Under a wheelchair's cushion, a pan hides the seat's woodwork and closes it from below. Fifty a year are needed.

Datum: the seat post's axis, at the top of the steel plate that the pan lies on. The seat's centre is 70 mm ahead.

- Four M8 bolts pass up through the pan, 64 mm to each side and 50 mm ahead and behind.
- On the plate lie two 25 mm tubes, 31.5 mm either side. They start 74 mm ahead and leave at the rear. A tie over them reaches 28 mm high.
- Inside, two wooden bars, 25 mm wide and 40 high, stand over the bolts. They carry a 9 mm board, 410 x 390 mm with 150 mm corners, centred on the seat.
- The cushion lies on the board and measures 452 x 432 mm. No gap may show beneath it.
- One bar can press with 2.7 kN over 140 mm of its length.

This is a wide, shallow tray with soft corners, well suited to vacuum forming over one simple tool. I use ABS with a 2.5 mm wall, and 5° of draft to release it.

The rim measures 432 x 412 mm, which clears the board and stays 10 mm inside the cushion all round. At 52 mm deep, the rim ends 0.5 mm above the board's top. It presses into the cushion, and no gap shows.

The tubes would hold the floor off its plate, so a tunnel is formed into it, 92 mm wide and 29.5 mm high. That clears the tie by 1.5 mm. It starts just ahead of the tubes and runs out through the rear wall.

The bars squeeze the floor against the plate: 2.7 kN on 25 x 140 mm is only 0.8 MPa. The rider's weight thus passes straight through, and the pan need not be stiff. Four 9 mm holes are drilled for the bolts.

CAD program (FreeCAD, mm):

```python
"""Seat pan, drawn upside down: its rim lies on z = 0, its floor on top at z = 52, and +y is ahead.
The origin is the seat's centre, 70 mm ahead of the seat post's axis and 52 mm above the steel plate.
SEAT_BEAM_Y (the post's axis), SEAT_Y (the seat's centre) and TUNNEL_FRONT are places along the chair, where y grows to the rear; only their differences count here."""

import math
import FreeCAD as App
import Part
from FreeCAD import Vector

CLEAR = {3: 3.4, 4: 4.5, 5: 5.5, 6: 6.6, 8: 9, 10: 11}  # ISO 273 clearance holes
SEAT_BEAM_Y = -135
SEAT_Y = -205
SEAT_BOLTS = (128, 100)
PAN = (432, 412, 162, 52, 14)
PAN_WALL = 2.5
TUNNEL, TUNNEL_FRONT, TUNNEL_LIP = (92, 300, 12, 29.5, 8), -218, 5  # in the pan's floor, over the two tubes
PAN_DRAFT = 5

FLIP = App.Rotation(Vector(1, 0, 0), 180)


def corners(width, length):
    return [Vector(x * width / 2, y * length / 2, 0) for x in (-1, 1) for y in (-1, 1)]


def hole(shape, places, d, z0, z1):
    return shape.cut([Part.makeCylinder(d / 2, z1 - z0, p + Vector(0, 0, z0)) for p in places])


def rounded_rectangle(width, length, radius, z):
    x, y = width / 2 - radius, length / 2 - radius
    centres = [Vector(x, y, z), Vector(-x, y, z), Vector(-x, -y, z), Vector(x, -y, z)]
    arcs = [Part.makeCircle(radius, c, Vector(0, 0, 1), 90 * i, 90 * (i + 1)) for i, c in enumerate(centres)]
    edges = []
    for arc, following in zip(arcs, arcs[1:] + arcs[:1]):
        edges += [arc, Part.makeLine(arc.Vertexes[-1].Point, following.Vertexes[0].Point)]
    return Part.Wire(edges)


def dish(size, wall=0.0, draft=PAN_DRAFT):
    """A drawn tray with its rim on z = 0 and its floor on top, or the room inside its wall."""
    width, length, corner, depth, edge = size
    height = depth - wall
    sections = []
    for z in (0, height):
        grow = -wall - z * math.tan(math.radians(draft))
        sections.append(rounded_rectangle(width + 2 * grow, length + 2 * grow, corner + grow, z))
    solid = Part.makeLoft(sections, True, True)
    return solid.makeFillet(edge - wall, [e for e in solid.Edges if abs(e.CenterOfMass.z - height) < 0.01])


def seat_bolts(way=1):
    """About the seat's middle; the pan, drawn floor up, has them the other way."""
    return [Vector(0, way * (SEAT_BEAM_Y - SEAT_Y), 0) + p for p in corners(*SEAT_BOLTS)]


def pan_body(wall=0.0):
    front = SEAT_Y - TUNNEL_FRONT
    tunnel = dish(TUNNEL, -wall)
    place = App.Placement(Vector(0, front - TUNNEL[1] / 2, PAN[3]), FLIP)
    solid = dish(PAN, wall).cut(tunnel.transformed(place.toMatrix()))
    # the lip is one smooth loop, so its front edge carries the fillet all the way round
    lip = [
        e
        for e in solid.Edges
        if abs(e.CenterOfMass.x) < 0.01
        and abs(e.CenterOfMass.y - front) < wall + 0.1
        and abs(e.CenterOfMass.z - (PAN[3] - wall)) < 0.01
    ]
    return solid.makeFillet(TUNNEL_LIP - wall, lip)


pan = pan_body().cut(pan_body(PAN_WALL))
pan = hole(pan, seat_bolts(-1), CLEAR[8], 0, PAN[3])

result = pan
Part.show(result)
```
